A server's motherboard stands close above a steel floor, and this part keeps its solder tails from touching metal. The board measures 206 x 334.5 mm. From its front left corner, its nine standoffs, each 4.2 mm across, stand at (8, 8), (191, 8), (99, 37), (99, 139), (19, 154), (191, 154), (105, 288), (191, 288) and (8, 316) mm. Ribs pressed up from the floor run across beneath it, and their tops lie 2.5 mm below the board. The part is laid in by hand before the board and must stay in place without further work. Warm air at up to about 55 °C surrounds it, and it must not feed a fire. The yearly need is 20,000.

With only 2.5 mm between ribs and board, a thin film is better than a moulded tray. Polycarbonate of 0.25 mm in a V-0 grade leaves 2.25 mm for the solder tails and stands the warmth easily.

The film takes the board's full outline, so no tail at the edge is left uncovered. It lies on the ribs. If it sags between them it moves away from the board and still covers the steel.

Nine holes of 4.8 mm drop over the standoffs with 0.3 mm all round. That is loose enough to lay the film in by hand, and the standoffs then keep it from shifting, so it needs no glue. A steel-rule die cuts outline and holes in one stroke and costs little beside a hard tool.

CAD program (OpenSCAD, mm):

```openscad
// Board film. Insulates the motherboard's underside from floor and ribs
//
// The origin is at the chassis's front edge, midway across, on the underside of its floor;
// the board's front left corner is at x = -105, y = 312.

$fn = 96;

T = 1;  // thickness of the steel floor
DEPTH = 650;
CLINCH_D = 4.2;
RIB_H = 2.5;
BOARD_X = [-105, 101];
BOARD_Y = [312, DEPTH - 3.5];
FILM_T = 0.25;
BOARD_HOLES = [[-97, 320], [86, 320], [-86, 466], [86, 466], [-97, 628], [0, 600], [86, 600], [-6, 349], [-6, 451]];

module film() {
    translate([0, 0, T + RIB_H])
        linear_extrude(FILM_T)
            difference() {
                translate([BOARD_X[0], BOARD_Y[0]])
                    square([BOARD_X[1] - BOARD_X[0], BOARD_Y[1] - BOARD_Y[0]]);
                for (p = BOARD_HOLES)
                    translate(p)
                        circle(d = CLINCH_D + 0.6);
            }
}

film();
```
